- Carries the rotor of a stepper motor: 7.85 N m, 1800 rpm, 220 N sideways at z -20, 60 N axially. Datum: flange face, z rearward.
- Pulley: 14 bore, shaft end at z -40, key 5 x 25 sunk 3, M5 thread 20 deep. The pulley must stop short of the register's face at z -1.6. The hole in the housing is 17.
- Bearings: bore 17 at z 4.5 to 16.5; bore 15 at z 105.5 to 116.5, which fixes the shaft both ways.
- Rotor cores and ring magnets: z 22.5 to 99.5, the cores' punched bores 20 ±0.04 with a tab 2.95 wide and 1 high, the magnets' bores 20.4, all pushed on from the rear. The shaft touches all cores and must not short the magnets.
- Encoder hub: bore 6, stops at z 130.35, M3 set screw at z 133.85. A 9 mm hole lies ahead of it, a cover at z 137.5.
- Workshop air, uncoated; 20,000 a year.

A carbon steel shaft would bridge the magnets, so this is stainless 303: practically non-magnetic, free-cutting and fit to run bare. It is turned, milled, then ground at the journals and drive end.

Diameters fall to both sides of a 22 mm collar, which stops the front bearing on one face and the cores on the other. The core seat is 20.02, tight in a 20 mm bore. A fine knurl, not drawn, takes up the punching scatter. Behind it a 19.94 pilot lets each core and its tab start straight in the 3 mm slot. The pilot's end is also the rear bearing's shoulder, and a 14.3 groove behind that bearing takes a circlip.

A square 15 mm step at z -3.5 stops the pulley 1.9 short of the register. Bending is highest in that section beside the front journal: 220 x 24 / 331 = 16 MPa.

At the rear, an 8 mm neck ends in a shoulder for the encoder hub, and the 5.98 stub has a flat for the set screw.

The model, in CadQuery:

```python
"""Shaft."""

import math
import cadquery as cq

BELL_L = 20
STACK_L = 82
STACK_AT = BELL_L
REAR_BELL_AT = STACK_AT + STACK_L
COVER_AT = REAR_BELL_AT + BELL_L
LEAD_IN = 0.5
FRONT_BEARING, REAR_BEARING = (17, 24.4, 40, 12), (15, 21.4, 35, 11)  # 6203, 6202: bore, inner ring, outside, width
FRONT_BEARING_AT = 4.5
REAR_BEARING_AT = 105.5
SHAFT_CLIP = (14.3, 1.1, 1, 2.2, 3.6, 1.7, 2.5)
REAR_FLOOR_AT = REAR_BEARING_AT + REAR_BEARING[3]
RECESS_H = 1.5
TAP_DRILL = {3: 2.5, 4: 3.3, 5: 4.2}
SHEET_T = 0.5
BOARD_T = 1.6
CORE_SHEETS, CORES = 34, 4
CORE_L = CORE_SHEETS * SHEET_T
MAGNET_T = 3
ROTOR_L = CORES * CORE_L + (CORES - 1) * MAGNET_T
ROTOR_AT = STACK_AT + (STACK_L - ROTOR_L) / 2
ROTOR_END_AT = ROTOR_AT + ROTOR_L
CORE_BORE, CORE_PRESS, CORE_PILOT_PLAY = 20, 0.02, 0.06
CORE_SEAT_D, CORE_PILOT_D, SEAT_RAMP = CORE_BORE + CORE_PRESS, CORE_BORE - CORE_PILOT_PLAY, 0.3  # the pilot starts each core and its tab
TAB_SLOT_W = 3
TAB_SLOT_H = 1.2
SHAFT_D, SHAFT_OUT, STEP_D, STEP_AT = 14, 40, 15, -3.5  # the square step stops the pulley 1.9 short of the housing's register
KEY_W, KEY_L, KEYWAY_H = 5, 25, 3  # DIN 6885 key for a 14 mm shaft
KEYWAY_W = KEY_W - 0.03  # P9, tight
END_THREAD, END_THREAD_L, END_DRILL_L, END_CSK = 5, 20, 23, 6
COLLAR_D, JOURNAL_PRESS, UNDERCUT_W, UNDERCUT_H = 22, 0.01, 1.3, 0.25
COLLAR_AT = FRONT_BEARING_AT + FRONT_BEARING[3]
NECK_D, NECK_AT, STUB_D, SHAFT_END_AT = 8, 119.2, 5.98, 136.5
STUB_FLAT_H, STUB_FLAT_L, CENTRE_HOLE_D = 0.5, 4.5, 2
BASE_AT = COVER_AT - RECESS_H
BOSS_H = 5.5
BOARD_AT = BASE_AT + BOSS_H
PARTS_AT = BOARD_AT + BOARD_T
DISC_T = 0.5
MODULE_JAW = 2.6
MODULE_SLOT = 1.8
DISC_AT = PARTS_AT + MODULE_JAW + (MODULE_SLOT - DISC_T) / 2
DISC_HUB_NOSE = 1
STUB_AT = DISC_AT + DISC_T - DISC_HUB_NOSE  # the shoulder that stops the encoder hub, with its code disc in the middle of the read head's slot


def slope(angle):
    return math.tan(math.radians(angle))


def lathe(points):
    """A solid turned about z, from (radius, z) points."""
    return cq.Workplane("XZ").polyline(points).close().revolve(360, (0, 0), (0, 1))


def tapped_hole(d, thread_l, drill_l, csk_d):
    """A blind hole that runs up from z = 0: the 90 degree countersink, the thread, the rest of the drilling and the drill's point."""
    r = TAP_DRILL[d] / 2
    return lathe([
        (0, 0), (csk_d / 2, 0), (d / 2, (csk_d - d) / 2), (d / 2, thread_l),
        (r, thread_l), (r, drill_l), (0, drill_l + r * slope(20))])


def ring(outside, bore, width):
    return cq.Workplane("XY").circle(outside / 2).circle(bore / 2).extrude(width)


out, step, collar, neck, stub = SHAFT_D / 2, STEP_D / 2, COLLAR_D / 2, NECK_D / 2, STUB_D / 2
front, rear, seat, pilot = (FRONT_BEARING[0] + JOURNAL_PRESS) / 2, (REAR_BEARING[0] + JOURNAL_PRESS) / 2, CORE_SEAT_D / 2, CORE_PILOT_D / 2
c, journal_at = LEAD_IN, FRONT_BEARING_AT - LEAD_IN

shaft = lathe([
    (0, -SHAFT_OUT), (out - c, -SHAFT_OUT), (out, c - SHAFT_OUT), (out, STEP_AT), (step, STEP_AT), (step, journal_at),
    (front - c, journal_at), (front, FRONT_BEARING_AT), (front, COLLAR_AT - UNDERCUT_W), (front - UNDERCUT_H, COLLAR_AT - UNDERCUT_W),
    (front - UNDERCUT_H, COLLAR_AT), (collar, COLLAR_AT), (collar, ROTOR_AT), (seat, ROTOR_AT), (seat, ROTOR_END_AT), (pilot, ROTOR_END_AT + SEAT_RAMP),
    (pilot, REAR_BEARING_AT - c), (pilot - c, REAR_BEARING_AT), (rear - UNDERCUT_H, REAR_BEARING_AT), (rear - UNDERCUT_H, REAR_BEARING_AT + UNDERCUT_W),
    (rear, REAR_BEARING_AT + UNDERCUT_W), (rear, NECK_AT - c), (rear - c, NECK_AT), (neck, NECK_AT), (neck, STUB_AT), (stub, STUB_AT),
    (stub, SHAFT_END_AT - c), (stub - c, SHAFT_END_AT), (CENTRE_HOLE_D / 2, SHAFT_END_AT), (0, SHAFT_END_AT - CENTRE_HOLE_D / 2 * slope(60))])

clip_groove = ring(COLLAR_D, *SHAFT_CLIP[:2]).translate((0, 0, REAR_FLOOR_AT))
end_hole = tapped_hole(END_THREAD, END_THREAD_L, END_DRILL_L, END_CSK).translate((0, 0, -SHAFT_OUT))
keyway = (
    cq.Workplane("YZ", origin=(out - KEYWAY_H, 0, -SHAFT_OUT))
    .slot2D(2 * KEY_L, KEYWAY_W, 90)
    .extrude(10)
)
tab_slot = (
    cq.Workplane("YZ", origin=(CORE_BORE / 2 - TAB_SLOT_H, 0, (ROTOR_AT + REAR_BEARING_AT) / 2))
    .slot2D(REAR_BEARING_AT - ROTOR_AT + TAB_SLOT_W, TAB_SLOT_W, 90)
    .extrude(10)
)
stub_flat = (
    cq.Workplane("YZ", origin=(stub - STUB_FLAT_H, 0, SHAFT_END_AT))
    .rect(2 * STUB_D, 2 * STUB_FLAT_L)
    .extrude(10)
)

result = shaft.cut(clip_groove).cut(end_hole).cut(keyway).cut(tab_slot).cut(stub_flat)
```
